Two oil pipes meet a bought surge relay, one at each end. This part joins a pipe to the relay and can be undone for service.
- Relay face: 100 mm across, 26 mm bore. Four M10 holes, 20 mm deep in aluminium, lie on a 75 mm circle at 45° to the vertical.
- Pipe: steel, 33.7 mm outside, 3.2 mm wall, on the relay's axis. It is joined to this part for good and ends level with its sealing face.
- A flat rubber gasket fills the 4 mm between the two faces.
- Pressure up to 0.55 bar: on the 75 mm circle, 0.055 x 4420 mm² = 243 N.
- Mineral oil inside, weather outside.
- Made 400 times a year.

The relay sets the outline: 100 mm outside, with four holes on 75 mm, astride the centre lines. Oil pressure adds only 243 N, about 60 N a bolt, so the gasket's squeeze is the main load.

I cut the outline from S235 plate by plasma, then machine the bore and drill the bolt holes: a plasma cut through 15 mm can stray by more than the pipe's 0.4 mm of play. The steel welds to the pipe, and 400 a year would not repay a forging tool. The bore is 34.1 mm, 0.4 mm over the pipe, so that the flange slips on and can be turned to line up with the relay before welding.

The bolt holes are 11 mm, which gives M10 bolts 1 mm of play for the welded pipe's errors. Between the pipe and the corners of the bolt heads about 11 mm stays free for the weld.

The plate is 15 mm thick. With the 4 mm gasket, a stock 35 mm bolt then reaches 16 mm into the relay. That is 1.6 diameters of thread in aluminium, and 4 mm short of the hole's bottom.

The part in build123d (millimetres):

```python
"""Surge flange."""

from math import cos, radians, sin
from build123d import *

DN25 = (33.7, 3.2)
FLANGE_25 = (100, 75, 11)
FLANGE_T = 15
CUT = Mode.SUBTRACT


def polar(r, angle):
    return r * cos(radians(angle)), r * sin(radians(angle))


def bolt_circle(d, count=4, start=None):
    """Points on a circle, astride the centre lines unless a start angle is given."""
    return [polar(d / 2, (180 / count if start is None else start) + k * 360 / count) for k in range(count)]


def holes(d, points):
    """Round holes in the open sketch."""
    with Locations(*points):
        Circle(d / 2, mode=CUT)


def ring(outside, bore, height, hole=0, points=()):
    """A disc, ring, flange or tube standing on z = 0."""
    with BuildPart() as part:
        with BuildSketch():
            Circle(outside / 2)
            if bore:
                Circle(bore / 2, mode=CUT)
            if hole:
                holes(hole, points)
        extrude(amount=height)
    return part.part


size = FLANGE_25
bore = DN25[0] + 0.4
thickness = FLANGE_T

result = ring(size[0], bore, thickness, size[2], bolt_circle(size[1]))
```
